All earth conductors of a battery cabinet meet at one point above its floor. Design the piece that joins them.

- It rests on two supports whose screw holes lie 284 apart, for 5.5 tapping screws driven from above.
- Four bought screw clamps hook over one long edge. They fit metal 5 thick and reach 17 over it. One is 26 long and takes the site's earth conductor; three are 16 long.
- One more conductor ends in a ring lug for M6, which must be fastened from above.
- Conductors are copper, up to 16 mm². They carry current only in a fault, and the bar must never be the weakest link.
- An electrician needs finger room between neighbouring wires.
- Indoor air, 5 to 35 °C; 100 a year.

The clamps fix the thickness at 5, and copper conductors ask for copper: the contact stays good when bare. Flat bar of 30 x 5 is a stock size, so the part is only sawn to 330, drilled and tapped.

The width leaves 13 beyond the clamps' reach. At a support hole of 6.5 the section is still (30 - 6.5) x 5 = 117 mm², seven times the largest conductor.

The support holes sit at ±142 from the middle. Between them the length takes the large clamp at -116, the small ones at -50, 0 and 50, and an M6 thread at 85 for the lug. The small clamps thus have 34 free between them. The thread is cut in the bar itself, so the lug needs no nut held from below.

The model, in OpenSCAD:

```openscad
// Earth bar.

$fn = 96;

CLEAR = 6.5;
EARTH_L = 330;
EARTH_W = 30;
EARTH_T = 5;
SUPPORT_SPAN = 316;
SUPPORT_SCREW = 16;
EARTH_LUG_Y = 85;

EARTH_SEAT = SUPPORT_SPAN / 2 - SUPPORT_SCREW;
eps = 0.01;

module hole(y, d) {
    translate([0, y, -EARTH_T - eps])
        cylinder(d = d, h = EARTH_T + 2 * eps);
}

// its top is z = 0
difference() {
    translate([-EARTH_W / 2, -EARTH_L / 2, -EARTH_T])
        cube([EARTH_W, EARTH_L, EARTH_T]);

    for (y = [-EARTH_SEAT, EARTH_SEAT])
        hole(y, CLEAR);
    hole(EARTH_LUG_Y, 6);  // M6 for a cable lug
}
```
